- Terminal through which a fuse's front contact is reached from outside its cast-resin canister.
- Heights are measured from the canister's axis.
- The contact is a copper ring, 72 mm inside and 82 mm outside. It has a flat-bottomed pocket, 20 mm across, with its floor at 37.
- A copper post, 19 mm across and 24 mm high, stands on the terminal and carries a 5 mm bar. One M8 × 40 screw from above, with a captive washer 2 mm thick under its head, clamps both and reaches 9 mm into the terminal.
- The finished canister, 96 mm across, is slid through a 97 mm hole in the tank's wall before the post is fitted.
- It carries 125 A, and is surrounded by resin and SF6.
- Needed: 1,800 a year.

The canister passes through its hole with only 0.5 mm to spare all round, so this terminal may hardly stand proud. That decides its height.

It is a short copper cylinder, turned to 20 mm across and 10 mm high, from the pocket's floor at 37 up to 47. Its upper rim lies √(47² + 10²) = 48.05 mm from the axis, inside the hole's 48.5. One millimetre more would bring the rim to 49 mm and jam it.

- **Joint:** it is brazed into the ring's pocket before casting, so no contact pressure has to last inside the resin.
- **Diameter:** 20 mm gives the 19 mm post a full seat. The current needs far less: 125 A / 262 mm² = 0.5 A/mm².
- **Thread:** M8 right through. The screw uses 9 mm of it and stops 1 mm above the ring.
- **Surface:** silver plated after brazing, for the joint with the post.

The part in FreeCAD (millimetres):

```python
"""Canister boss."""

import FreeCAD as App
import Part
from FreeCAD import Vector

PLAY = 0.06
TAP_UP = 47
BOSS_D = 20
BOSS_SEAT = 37

seat = Vector(0, 0, BOSS_SEAT)
height = TAP_UP - BOSS_SEAT

boss = Part.makeCylinder((BOSS_D - PLAY) / 2, height, seat)
bore = Part.makeCylinder(8 / 2, height, seat)

result = boss.cut(bore)
Part.show(result)
```
